A robot's turret turns over a fixed base, and a steel stop standing on the base ends its swing. This part hangs from the turret and meets that stop from either side. Heights count from the underside of the turret's deck, radii from the turning axis.

- Deck: 56 mm thick, with an upright slot 40.2 mm wide, open outward, its floor at radius 130 mm.
- In the slot's floor: one M12 thread, 24 mm deep, at +36 mm.
- Stop's head: top at −7 mm, between radii 130.5 and 145.5 mm.
- Base: its top passes underneath at −64 mm.
- Load: 13.6 kN sideways from the drive, either way; up to 30 kN once, in a crash that may ruin the stop but not this part.
- Workshop air with coolant mist.
- 200 a year.

The blow comes sideways, so the slot's walls should take it and the screw should only keep the part in place. A plain bar does that. I saw it from 40 by 20 mm bright-drawn C45 flat, which needs no milling and has 0.2 mm of play in the slot.

It is 92 mm long: 54 mm in the deck and 38 mm below. That overlaps the stop's head by 31 mm and clears the base by 26 mm. The force acts about 22.5 mm below the deck. At 13.6 kN the bending stress is 13,600 × 22.5 / (20 × 40² / 6) = 57 MPa. In a 30 kN crash the stop bends away, and the force moves down to the bar's lower end, 38 mm below the deck: 30,000 × 38 / (20 × 40² / 6) = 214 MPa. C45 yields at 305 MPa or more, so the bar stays straight.

One 13.5 mm hole, 18 mm from the upper end, takes the M12 screw. The bar is deburred and blackened against the mist.

CAD program (CadQuery, mm):

```python
"""Stop dog. The origin is on the screw's axis at the slot's floor; y points up and z outward.

DOG_LOW, DOG_UP and DOG_TOP are heights over the base's foot, from which the deck's underside is at 274.
"""

import cadquery as cq

CLEARANCE = {3: 3.4, 4: 4.5, 5: 5.5, 6: 6.6, 8: 9, 10: 11, 12: 13.5, 16: 18}

DOG = (40, 20)
DOG_LOW = 236
DOG_UP = 310
DOG_TOP = 328
DOG_SCREW = CLEARANCE[12]

dog = (
    cq.Workplane("XY", origin=(0, DOG_LOW - DOG_UP, 0))
    .box(DOG[0], DOG_TOP - DOG_LOW, DOG[1], centered=(True, False, False))
    .faces(">Z")
    .workplane(origin=(0, 0, 0))
    .hole(DOG_SCREW)
)

result = dog
```
